One network cable ends here: eight solid wires, in cores up to 1.45 mm thick, punched down from above with a 110 impact tool at up to 150 N. Design the insulator that holds the eight metal blades and guides the wires. 240,000 a year; 0 to 60 °C; flame retardant.

Blades stand on the board in one line along y, as four pairs 8.8 apart, with 3.8 between the two ways of a pair. Each blade is 0.5 thick in x. Its stem is 1.3 wide, with barbs 0.1 proud on each edge at z 1. At z 2 above the board it widens to 2.8, and it tapers to 2.5 at its top, z 10.3. It is pressed in from above. Wires cross it along x and must come to rest at z 7, with the blade's arms free to spread.

Screw heads 5.6 across stand 8.3 to the side, and a cover lies at z 16.5.

The block takes the blow and must not crack, so I mould it in flame-retardant polycarbonate, 35.2 long and 5.8 wide. Blades and wires all enter from above, and every pocket opens that way, so the mould needs no slide.

A wire slot crosses the block at each way. It is about 2.3 wide at z 12.5, narrows to 1.3 at the throat and 1.2 at the seat, so a 1.45 core is squeezed and held. The slot's floor at z 7 stops the wire. Between the two wires of a pair a peak rises to z 14 and parts them.

Each blade has a pocket, 2.6 × 2.7 at its mouth, that leaves its arms free, with narrow grooves, 3.1 across, guiding its edges. A funnel in the 2 mm floor leads the stem into a slot of 1.3 × 0.5, where the barbs bite. The blade's shoulders rest on that floor, so the blow passes into the board and not into the solder.

The part in FreeCAD (millimetres):

```python
"""Terminal block."""

import math

import FreeCAD as App
import Part
from FreeCAD import Vector

DRAFT, POCKET_R = 0.5, 0.3
PAIRS = 4
PAIR_PITCH = 8.8
WAY_PITCH = 3.8
BLOCK_W, BLOCK_H, BLOCK_FLOOR = 5.8, 12.5, 2
PEAK_W, PEAK_Z = 1, 14  # a peak between the two ways of a pair parts its wires
POCKETS, FUNNEL = [(2.6, 2.7), (0.9, 3.1)], 0.5  # room for the tool, and grooves that guide the blade
WIRE_SLOT = [(0.6, 7), (0.65, 11), (1.3, BLOCK_H)]  # half width and height: seat, throat, lead-in
BLADE_T = 0.5
STEM_W = 1.3
BLOCK_L = PAIRS * PAIR_PITCH
PAIR_Y = [(n - (PAIRS - 1) / 2) * PAIR_PITCH for n in range(PAIRS)]
WAY_Y = [y + side * WAY_PITCH / 2 for y in PAIR_Y for side in (-1, 1)]


def prism(points, direction):
    """A closed outline through these points, extruded."""
    return Part.Face(Part.makePolygon(points + points[:1])).extrude(direction)


def xz_prism(corners, length, y):
    """An outline in x and z, extruded to this length along y and centred on y."""
    return prism([Vector(x, y - length / 2, z) for x, z in corners], Vector(0, length, 0))


def yz_prism(corners, width, y):
    """An outline in y and z, moved to y and extruded to this width about x = 0."""
    return prism([Vector(-width / 2, y + v, z) for v, z in corners], Vector(width, 0, 0))


def drafted(size, start, end):
    """A symmetric outline with this size at start, narrower at end."""
    half = size / 2
    tip = half - abs(end - start) * math.tan(math.radians(DRAFT))
    return [(-half, start), (half, start), (tip, end), (-tip, end)]


def sink(width, length, y, mouth, floor):
    """A drafted pocket along z, with these sizes at its mouth."""
    depth = mouth - floor
    floor_r = POCKET_R - depth * math.tan(math.radians(DRAFT))
    dx, dy = width / 2 - POCKET_R, length / 2 - POCKET_R
    quarter = Part.makeCone(floor_r, POCKET_R, depth, Vector(0, 0, floor), Vector(0, 0, 1), 90)
    rounds = [
        quarter.rotated(Vector(0, 0, 0), Vector(0, 0, 1), 90 * n).translated(Vector(sx * dx, y + sy * dy, 0))
        for n, (sx, sy) in enumerate([(1, 1), (-1, 1), (-1, -1), (1, -1)])
    ]
    core = xz_prism(drafted(width, mouth, floor), 2 * dy, y)
    return core.multiFuse([yz_prism(drafted(length, mouth, floor), 2 * dx, y), *rounds]).removeSplitter()


def mirrored(corners):
    """Corners reflected in x = 0, in the opposite order."""
    return [(-x, *rest) for x, *rest in corners[::-1]]


way, outer = WAY_PITCH / 2, PAIR_PITCH / 2
comb = [(PEAK_W / 2, PEAK_Z), *[(way - half, z) for half, z in WIRE_SLOT[1::-1]], *[(way + half, z) for half, z in WIRE_SLOT],
        (outer, BLOCK_H), (outer, PEAK_Z)]
stem = [(BLADE_T / 2, 0), (BLADE_T / 2, BLOCK_FLOOR - FUNNEL), (BLADE_T / 2 + FUNNEL, BLOCK_FLOOR)]

block = xz_prism(drafted(BLOCK_W, 0, PEAK_Z), BLOCK_L, 0).common(yz_prism(drafted(BLOCK_L, 0, PEAK_Z), BLOCK_W, 0))
for y in WAY_Y:
    for width, length in POCKETS:
        block = block.cut(sink(width, length, y, PEAK_Z, BLOCK_FLOOR))

# two wire slots to a pair, each with a lead-in
for y in PAIR_Y:
    for corners in (comb, mirrored(comb)):
        block = block.cut(yz_prism(corners, 2 * BLOCK_W, y))

# the blade's stem passes the floor through a funnel
for y in WAY_Y:
    block = block.cut(xz_prism(stem + mirrored(stem), STEM_W, y))

result = block.removeSplitter()
Part.show(result)
```
